- A finger-operated catch holds a carriage's lid shut against a spring; 200 a year.
- Datum: its M6 pivot screw, square to a flat steel wall. The catch turns against that wall.
- The lid's tongue sticks out 9 from the wall, straight above the pivot. It is 12 wide, and its top is 32 above the pivot when shut.
- Load: up to 120 N upward on the tongue, and the catch must not open under it.
- The lid may stand about 1 high before it is latched; the catch has to pull it down.
- It opens by 40 degrees, away from the lid's hinge. A screw head 7 across, 19 below the pivot, ends that travel.
- Used at each roll change, by bare hands.

All the movement lies in one plane, so hook, finger lever and stop can be one flat piece. I laser-cut it from 3 mm S235, tumble the edges for bare hands and zinc-plate it.

The nose reaches over the tongue with 0.8 mm of play. Beyond the tongue its underside rises 1.5 mm over 9 mm: this ramp catches a lid that stands high and draws it down. Once shut, the tongue's corner lies past the pivot's centre, so the lid's push turns the hook further shut.

The stem is 10 mm wide and stands beside the tongue. With the load on the tongue's far corner, 17 mm from the stem's middle, 120 x 17 / 50 = 41 MPa, plus 4 MPa of pull.

A lever that reaches 33 mm from the pivot takes the finger. A short tail meets the stop screw after 40 degrees, when the nose has cleared the tongue.

The part in FreeCAD (millimetres):

```python
"""Latch hook. It turns about the origin; x runs along the carriage's wall and y up. The ramp under its nose draws the lid down, and then
the tongue's corner lies past centre, so the lid's load shuts it. Its tail meets the head of the M4 screw below."""

import math
import FreeCAD as App
import Part
from FreeCAD import Vector

LID_Z = 592
LID_T = 6
LID_TOP = LID_Z + LID_T
LATCH_Z = 566
LATCH_T = 3
LATCH_W = 10
LATCH_PLAY = 0.8
LATCH_OPEN = 40
TONGUE_W = 12
LATCH_RAMP, LATCH_LEVER, LATCH_STOP_R = (9, 1.5), 28, 19


def polar(radius, angle):
    return radius * math.cos(math.radians(angle)), radius * math.sin(math.radians(angle))


def link(a, b, width):
    a, b = Vector(a[0], a[1], 0), Vector(b[0], b[1], 0)
    along = (b - a).normalize() * (width / 2)
    side = Vector(-along.y, along.x, 0)
    bar = Part.Wire([
        Part.LineSegment(a - side, b - side).toShape(),
        Part.Arc(b - side, b + along, b + side).toShape(),
        Part.LineSegment(b + side, a + side).toShape(),
        Part.Arc(a + side, a - along, a - side).toShape(),
    ])
    return Part.Face(bar).extrude(Vector(0, 0, LATCH_T))


tongue, under = TONGUE_W / 2, LID_TOP - LATCH_Z + LATCH_PLAY
tip, back = tongue + LATCH_RAMP[0], -tongue - LATCH_W
tail = 270 - LATCH_OPEN - math.degrees(math.asin((LATCH_W + 7) / 2 / LATCH_STOP_R))

outline = [(0, 0), (0, 8), (-tongue, 14), (-tongue, under), (tongue, under), (tip, under + LATCH_RAMP[1]), (tip, under + LATCH_W / 2), (0, under + LATCH_W), (back, under + LATCH_W), (back, -4), (0, 0)]
hook = Part.Face(Part.makePolygon([Vector(x, y, 0) for x, y in outline])).extrude(Vector(0, 0, LATCH_T))
top_corners = [e for e in hook.Edges
               if abs(e.CenterOfMass.z - LATCH_T / 2) < 0.001 and abs(e.CenterOfMass.y - under - LATCH_W) < 0.001]
hook = hook.makeFillet(3, top_corners)

parts = [Part.makeCylinder(9, LATCH_T)]
for end in ((LATCH_LEVER, 0), polar(LATCH_STOP_R + 2, tail)):
    parts.append(link((0, 0), end, LATCH_W))
hook = hook.multiFuse(parts).removeSplitter()
hook = hook.cut(Part.makeCylinder(6.3 / 2, LATCH_T))

result = hook
Part.show(result)
```
